- Carries the rotor of a wheel motor and links it to reducer, brake and encoder. 4,600 rpm, 6.8 N m peak; the brake holds 3 N m.
- Datum: the rotor-side face of the front bearing. Positive runs toward the encoder.
- Reducer socket: 14 mm bore with a flat 6 mm from the axis, from -34 to -16.
- Front bearing 17 × 35 × 10, from -10 to 0; it takes the axial location.
- Rotor: 30 mm bore, from 5 to 27.
- Rear bearing 15 × 32 × 9, from 32 to 41; its outer ring floats on a spring.
- Brake disc: 12 mm bore with a flat 5 mm from the axis, from 51 to 63. It must slide freely so that both faces rub.
- Encoder hub: 8 mm bore, from 72 to 80. The shaft must end before 83.
- 240 a year, in a closed, dry space.

Everything has to go on from one end or the other, so the shaft is thickest in the middle and steps down both ways. A 34 mm collar between rotor and front bearing is the stop for the rotor, which is glued on a 29.96 mm seat. A 21 mm shoulder backs the front bearing, and a 19 mm one the rear.

The bearing seats are 17.01 and 15.01 mm for a press fit. Reducer, brake and encoder get 0.03 mm of clearance, because they have to slide on.

Torque passes through single milled flats, which match the bought bores. The brake's flat runs 3 mm past the disc, so the disc can float instead of jamming at the end of the flat.

Strength isn't the issue: 6.8 N m on even a 12 mm section is 20 MPa. C45 is there for clean ground seats. The shaft is turned from both ends, 115 mm long, then milled and ground.

The model, in CadQuery:

```python
"""Rotor shaft, along z. The brief's datum lies at z = -47, and its positive way, toward the encoder, is -z."""

import math
import cadquery as cq

EDGE = 0.5
START = -129
ROTOR_SHAFT = [(7.97, -116), (11.97, -90), (15.01, -79), (19, -75), (29.96, -52), (34, -50), (21, -47), (17.01, -36), (13.97, -14)]
SHAFT_FLATS = [(4.98, -116, -95), (5.98, -32, -14)]


def contour(start, outside):
    """Half the section of a turned piece as (radius, z) corners, with every outer edge chamfered."""
    corners = [(0, start)]
    for d, to in outside:
        corners += [(d / 2, corners[-1][1]), (d / 2, to)]
    corners.append((0, corners[-1][1]))
    points = []
    for a, b, c in zip(corners[-1:] + corners, corners, corners[1:] + corners[:1]):
        before, after = math.dist(a, b), math.dist(b, c)
        if b[0] and (b[0] - a[0]) * (c[1] - b[1]) > (b[1] - a[1]) * (c[0] - b[0]) and min(before, after) > 1.5 * EDGE:
            points += [tuple(v + (u - v) * EDGE / far for u, v in zip(end, b)) for end, far in ((a, before), (c, after))]
        else:
            points.append(b)
    return points


shaft = cq.Workplane("XZ").polyline(contour(START, ROTOR_SHAFT)).close().revolve(360, (0, 0, 0), (0, 1, 0))
for flat, start, end in SHAFT_FLATS:
    shaft = shaft.cut(
        cq.Workplane("XY", origin=(flat, 0, start)).box(5, 20, end - start, centered=(False, True, False))
    )

result = shaft
```
